In a rack shuttle the gearmotor for the tote handling sits on a plate, and that plate needs something firm to slide on and be clamped to. With y outward from the shuttle's centre line and z from the rail, in mm:

- Beam: outer face at y 185. M4 screws come through it at z 52 and 72.
- Side member: top at z 41. One M4 screw comes up at y 328.
- Motor: axis at y 299.9, z 66; 1.5 kg. Its plate is clamped by M5 screws at y 239.9 and 263.9, z 66, and shifts ±4 in y.
- Shaft and four screw heads, 7 across on a 35 circle at 45°, stand out of the plate toward this part.
- Pulley: starts 9.5 from the plate's face.

The belt pulls with 520 N toward the beam, 26 to the side of this part's middle. The deck above leaves room to z 95. One per shuttle, 300 a year.

Only 9.5 mm lie between motor plate and pulley, so the strut is a flat 8 mm plate of 6061, laser-cut, with its edge threads drilled in a jig.

It runs from the beam at y 185 to y 336 and from z 41 to 90. The belt's pull goes straight along it into the beam. Because the belt runs 26 mm to one side, it also bends the plate with 520 x 0.026 = 13.5 N m. Beside an M5 thread 44 mm of height are left, which gives about 29 MPa.

A window of 42 x 34 mm lets the shaft and screw heads through. The heads span about 32 mm, and 40 mm with the ±4 mm of shift. The window lies outboard of the clamping screws, so the pull toward the beam does not cross it. M4 threads in the end and the lower edge tie the strut to beam and side member.

The model, in build123d:

```python
"""Motor strut."""

import math
from build123d import *

PITCH = {3: 0.5, 4: 0.7, 5: 0.8, 6: 1, 8: 1}  # M8 is a fine thread
HTD = 5
BEAM_Y = 185
OUTRIGGER_Z = 41
WEB_SCREW_Z = (52, 72)
MEMBER_SCREW_Y = (308, 328)
MEMBER_Y = (300, 336)
STRUT_X, STRUT_TOP = (97, 105), 90
STRUT_MID = sum(STRUT_X) / 2
STRUT_WINDOW = (42, 34)  # room for the heads of the arm motor's screws
MODULE = 1.5
GEAR_TEETH = 20
PINION_TEETH = 40
MESH_ANGLE = 89.7
GEAR_R, PINION_R = MODULE * GEAR_TEETH / 2, MODULE * PINION_TEETH / 2
RACK_Z = (86, 100)
PINION_Z = RACK_Z[0] + MODULE - PINION_R
SHAFT_Z = PINION_Z - (GEAR_R + PINION_R) * math.cos(math.radians(MESH_ANGLE))
ARM_TEETH = 24
ARM_BELT = 720
ARM_MOTOR_Z = 66
ARM_PLATE_SCREWS = (36, 60)
UP = (0, 0, 1)
DOWN = (0, 0, -1)
RIGHT = (0, -1, 0)
TOP = (Align.CENTER, Align.CENTER, Align.MAX)


def cos(degrees):
    return math.cos(math.radians(degrees))


def at(x, y, z, axis=UP, across=None):
    """A place whose own z points along axis and whose own x along across."""
    return Location(Plane((x, y, z), x_dir=across, z_dir=axis))


def pitch_r(teeth):
    return teeth * HTD / math.tau


def belt_centres(length, large, small):
    """The distance between two pulleys that a belt of this length gives."""
    step, centres = pitch_r(large) - pitch_r(small), length / 4
    for _ in range(30):
        lean = math.asin(step / centres)
        centres = (length - (large + small) * HTD / 2 - 2 * lean * step) / (2 * math.cos(lean))
    return centres


ARM_CENTRES = belt_centres(ARM_BELT, ARM_TEETH, ARM_TEETH)
ARM_SLOPE = math.degrees(math.asin((ARM_MOTOR_Z - SHAFT_Z) / ARM_CENTRES))
ARM_MOTOR_Y = ARM_CENTRES * cos(ARM_SLOPE)


def drilled(d, depth):
    Cylinder(d / 2, depth, align=TOP, mode=Mode.SUBTRACT)


def tapped(size, depth):
    """A blind thread, drilled three pitches deeper."""
    drilled(size, depth)
    drilled(size - PITCH[size], depth + 3 * PITCH[size])


def outline(points, radius=0):
    """A flat shape through points; a third number, or else radius, rounds that corner."""
    with BuildSketch() as shape:
        Polygon(*[p[:2] for p in points], align=None)
        for p in points:
            if r := p[2] if len(p) > 2 else radius:
                fillet(shape.vertices().sort_by_distance((*p[:2], 0))[0], r)
    face = shape.face()
    return face if face.normal_at().Z > 0 else -face


with BuildPart() as strut:
    with BuildSketch(Plane.YZ.offset(STRUT_X[0])):
        add(outline([(BEAM_Y, OUTRIGGER_Z), (MEMBER_Y[1], OUTRIGGER_Z), (MEMBER_Y[1], STRUT_TOP, 16), (BEAM_Y, STRUT_TOP)]))
        with Locations((ARM_MOTOR_Y, ARM_MOTOR_Z)):
            RectangleRounded(*STRUT_WINDOW, 3, mode=Mode.SUBTRACT)
        with Locations([(ARM_MOTOR_Y - y, ARM_MOTOR_Z) for y in ARM_PLATE_SCREWS]):
            Circle(2.5, mode=Mode.SUBTRACT)
    extrude(amount=STRUT_X[1] - STRUT_X[0])
    with Locations([at(STRUT_MID, BEAM_Y, z, RIGHT) for z in WEB_SCREW_Z], at(STRUT_MID, MEMBER_SCREW_Y[1], OUTRIGGER_Z, DOWN)):
        tapped(4, 10.5)

result = strut.part
```
